Four legs carry a training drone on two skids. Each leans outward by 20 degrees. Distances run down the leg's axis, from the body's floor.
- Top: a socket bored 18 mm holds the leg from 6 to 32 mm. An M3 bolt crosses it at 22 mm, in the plane of the lean.
- Bottom: a two-part clamp joins the leg to the skid, a tube 18 mm across with its axis at 422 mm. An M3 bolt crosses the leg at 400 mm, in the same plane.
- Clamps bored 18 mm also grip the leg at 102 and 305 mm, without bolts through it.
- Worst landing: 265 N straight up at the skid, for each leg. Nothing may stay bent.
- It must be quick to replace, since students break things.
- Outdoors. 4,000 a year, plus spares.

The landing bends the leg most at the socket's mouth: 265 N x 390 x sin 20° = 35 N m. Every fitting is bored for 18 mm, so wall and material are what remain to choose.

With a 1.5 mm wall the stress there is 119 MPa. The bolt hole 10 mm further in is the critical place, since it pierces the most strained sides. By then the moment has fallen to about 60%, but the hole's edge triples the stress, to roughly 220 MPa. 6061-T6 yields at about 275. A 1 mm wall would see some 300 MPa at the hole, above yield.

The leg is 406.8 mm long. It starts at the socket's seat and ends 0.2 mm short of the skid tube, so the clamp closes freely. Two 3.1 mm cross holes lie 16 and 394 mm from its top end.

It is stock tube, sawn square and drilled in a jig, with no bend or weld, so a spare is simple to make and fit.

The part in CadQuery (millimetres):

```python
"""Leg, lying along X. Its top end is at x = 0, 6 mm down from the body's floor; Y lies in the plane of the lean."""

import cadquery as cq

LEG_D = 18
LEG_WALL = 1.5
LEG_TOP = 6
SOCKET_BOLT_S = 22
SKID_S = 422
BUTT = 9.2
SKID_TEE = (16, 29, 22)      # half the run, branch, bolt on the branch

LEG_L = SKID_S - BUTT - LEG_TOP

bolts = (
    cq.Workplane("XZ")
    .pushPoints([(SOCKET_BOLT_S - LEG_TOP, 0), (SKID_S - SKID_TEE[2] - LEG_TOP, 0)])
    .circle(3.1 / 2)
    .extrude(LEG_D, both=True)
)

result = (
    cq.Workplane("YZ")
    .circle(LEG_D / 2)
    .circle(LEG_D / 2 - LEG_WALL)
    .extrude(LEG_L)
    .cut(bolts)
)
```
